- One of two free-standing posts that hold the legs of a rinsing arch in a car wash. The right one also holds one edge of a panel with water valves.
- Measured from the post's axis, x toward the wall, and from the floor:
  - foot plate's top at 12 mm, a small cap on the post's top at 2,300; both are welded on, with a hole in the middle for the zinc bath, 60 mm in the plate and 25 mm in the cap
  - arch: M6 screws at x = 10, heights 500 and 2,200
  - panel: M6 screws at x = 27, height 1,200, and x = 10, height 2,200, on the face opposite the arch
- Loads: about 300 N of weight, and a person who leans on it with 300 N at 1 m.
- Rinse water and wax run down it all day.
- Left and right should be one piece; 240 a year.

A person leaning on it gives 300 N·m at the foot. In a 100 × 100 × 4 box that is under 7 MPa, so a much smaller tube would carry it.

The screws ask for the width. The outermost sits 27 mm off the axis and needs flat wall around its nut. On a 60 mm tube with the same corners, the flat ends 22 mm from the axis. On this one it runs to 42 mm.

The S235 tube is sawn to 2,288 mm, from foot plate to cap, and hot-dip galvanised after welding because water runs down it all day. Powder coat follows.

Three places are drilled 9 mm for M6 rivet nuts, since the inside is closed. Each hole goes through both faces. Turned round, the same piece then serves on the other side of the lane, and the panel finds its holes opposite the arch.

That leaves two holes empty on the right post and four on the left. Water runs in through them and through the cap, and the floor covers the foot plate's hole, so without a drain it would stand up to the lowest empty hole, 48 cm deep, and could split the tube in a frost. An 11 mm hole in the middle of the face toward the wall, 24 mm above the floor, lets it out. That is just high enough to clear the foot plate's weld, and the 6.5 mm of water left below it can freeze upward. The stress at the hole's edge is about three times the box's, some 20 MPa, which S235 bears easily. The hole is drilled before the zinc bath, so its edge is coated too.

CAD program (CadQuery, mm):

```python
"""Rinse post."""

import cadquery as cq

RIVET_NUT = 9
STOP_SCREWS = (-40, 40)
STOP_X = 52
STOP_Z = 1240
POST = 150
POST_WALL = 4
POST_X = 1525
PLATE = 12
ARM = 100
RINSE_X = POST_X + (POST - ARM) / 2
RINSE_H = 2300
TAB_Z = (500, 2200)
TAB_X = 35
WEEP = 11
WEEP_Z = 24  # clear of the foot plate's weld


def box_tube(w, h, wall, start, end):
    """Upright hollow section, EN 10219; w is the side along x."""
    plane = cq.Workplane("XY", origin=(0, 0, start))
    outside = plane.rect(w, h).extrude(end - start).edges("|Z").fillet(2 * wall)
    inside = plane.rect(w - 2 * wall, h - 2 * wall).extrude(end - start).edges("|Z").fillet(wall)
    return outside.cut(inside)


def post_screws(offset=0):
    """(x, z) of the screws of an arch's tabs, and of a stop button's on the car wash's larger posts; on this post the lower of those two places holds the panel."""
    return [(TAB_X - offset, z) for z in TAB_Z], [(STOP_X - offset, STOP_Z + z) for z in STOP_SCREWS]


tabs, stops = post_screws(RINSE_X - POST_X)
screw_holes = cq.Workplane("XZ").pushPoints(tabs + stops[:1]).circle(RIVET_NUT / 2).extrude(ARM, both=True)
# drain, toward the wall
weep_hole = cq.Workplane("YZ", origin=(ARM / 2, 0, WEEP_Z)).circle(WEEP / 2).extrude(10, both=True)

result = box_tube(ARM, ARM, POST_WALL, PLATE, RINSE_H).cut(screw_holes).cut(weep_hole)
```
